The radio receiver of a small quadcopter needs a seat on top of the board stack, and its aerial has to be held out beside the metal body.

- Datum: stack centre, at the seat's underside; nose toward -y.
- Two M3 stack screws at (±15.25, -15.25), with nuts on top. The boards below are 38 mm square. The seat stands on round spacers on these screws, 6 mm across and 5 mm high, and the sockets on the board below end 3.6 mm under it. A transmitter board fills the rear of this level, from y = -2 back.
- Receiver: 17 x 11 x 3.5 mm, taped on.
- The aerial's middle is a sheath 2.6 mm thick, lying fore and aft. It must be outside the body plates, which end at x = -26, and a few millimetres below the seat.
- The left front propeller sweeps a 63.5 mm radius about (-93, -43.5); stay 5 mm clear.
- The aerial weighs under 2 g. 200 a year.

With a stalk, a hanging eye and almost no load, this is a piece to print, in PETG.

The seat is a plate of 38 x 16 x 1.6 mm across the two front screws, which ends 1 mm short of the transmitter. From it a stalk 6 mm wide runs out to the left and rearward. A rib under it, 3 mm wide and 2.4 mm deep, stiffens it, as 1.6 mm alone would flap.

At its end hangs an eye with a 3.0 mm bore for the 2.6 mm sheath; the rest is room for adhesive. The bore is at x = -32, 4 mm below the seat's underside, and the eye's inner side is 3 mm outside the body plates. Its nearest corner clears the propeller's circle by 7.8 mm.

It prints upside down. The flat top face lies on the bed, and rib and eye grow upward from it without supports.

The part in build123d (millimetres):

```python
"""Receiver tray. Bridges the front stack screws and holds the aerial out to the left; drawn about the stack's centre."""

from build123d import *

M3_FREE = 3.4
CORNER_R = 2
BOARD_T = 1.6
STACK_Y = -27  # the stack's centre, from the middle of the quadcopter, as are EYE_Y and STALK_ROOT
STACK_HOLES = 30.5
STACK_W = 38
EDGE = STACK_W / 2
TRAY_L = 16
EYE_X, EYE_Y, EYE_D, EYE_DROP, STALK_W = -32, -26, 6, 7, 6
STALK_ROOT, STALK_RIB = (-12, -37.5), (3, 2.4)  # where the stalk starts, inside the tray's outline; width and depth of the rib under it
SHEATH_D = 2.6
SIDES = (-1, 1)


def both_sides(points):
    return [(side * x, y) for side in SIDES for x, y in points]


STACK_CORNERS = both_sides([(STACK_HOLES / 2, way * STACK_HOLES / 2) for way in SIDES])

root, tip = Vector(STALK_ROOT[0], STALK_ROOT[1] - STACK_Y), Vector(EYE_X + EYE_D / 4, EYE_Y - STACK_Y - STALK_W / 4)
with BuildPart() as tray:
    with BuildSketch():
        with Locations((0, -EDGE)):
            RectangleRounded(STACK_W, TRAY_L, CORNER_R, align=(Align.CENTER, Align.MIN))
        SlotCenterPoint((root + tip) / 2, tip, STALK_W)
    extrude(amount=BOARD_T)
    with BuildSketch():
        SlotCenterPoint((root + tip) / 2, tip, STALK_RIB[0])
    extrude(amount=-STALK_RIB[1])
    with BuildSketch(Plane.XZ.offset(STACK_Y - EYE_Y)) as eye:
        with Locations((EYE_X, BOARD_T)):
            Rectangle(EYE_D, EYE_DROP + BOARD_T, align=(Align.CENTER, Align.MAX))
        fillet(eye.vertices().group_by(Axis.Y)[0], EYE_D / 2 - 0.2)
        with Locations((EYE_X, EYE_D / 2 - EYE_DROP)):
            Circle(SHEATH_D / 2 + 0.2, mode=Mode.SUBTRACT)
    extrude(amount=STALK_W / 2, both=True)
    with Locations(*[(x, y) for x, y in STACK_CORNERS if y < 0]):
        Hole(M3_FREE / 2)

result = tray.part
```
